The operator of a standing machine rests a foot on a sloping steel footrest and works a loose foot switch there. Two equal pieces of this part, edge to edge, cover the slope.

- Footrest: 430 mm wide, rising at 12.5°. Its flat length between the bends is 211 mm.
- The two pieces must look like one surface, with no odd gap where they meet.
- The foot switch stands on top and must not rock or slide.
- Load: a standing person's heel, about 1,000 N.
- Shoes, dirt, oil and occasional splashes of ink thinner.
- 600 pieces a year, two to a machine.

Grip and a steady seat for the switch both point to wide, flat ribs across the slope. I use ribbed NBR profile, cut to length: one straight cut makes a piece, and no mould is needed for each size.

Each piece is 105 mm wide, so two cover 210 of the 211 mm that lie flat. It is 422 mm long and stays 4 mm inside each side of the footrest, where a shoe would otherwise catch the edge.

The body is 3 mm thick with five ribs 1.5 mm high. Their tops are 15 mm wide at a pitch of 21 mm, so the switch lies on broad lands. Each long edge ends in half a groove; two pieces side by side make a whole one, and the joint disappears in the pattern.

NBR stands oil well. Strong thinners swell it, so spills must be wiped up.

CAD program (CadQuery, mm):

```python
"""Mat."""

import cadquery as cq

BASE_HALF = 215
MAT_W, MAT_T, RIB_H, RIBS, MAT_EDGE = 105, 3, 1.5, 5, 4

step = MAT_W / RIBS
ribs = [
    (MAT_W - step * i - u, MAT_T + v)
    for i in range(RIBS)
    for u, v in ((2, 0), (3, RIB_H), (step - 3, RIB_H), (step - 2, 0))
]

result = (
    cq.Workplane("YZ")
    .polyline([(0, 0), (MAT_W, 0), (MAT_W, MAT_T), *ribs, (0, MAT_T)])
    .close()
    .extrude(BASE_HALF - MAT_EDGE, both=True)
)
```
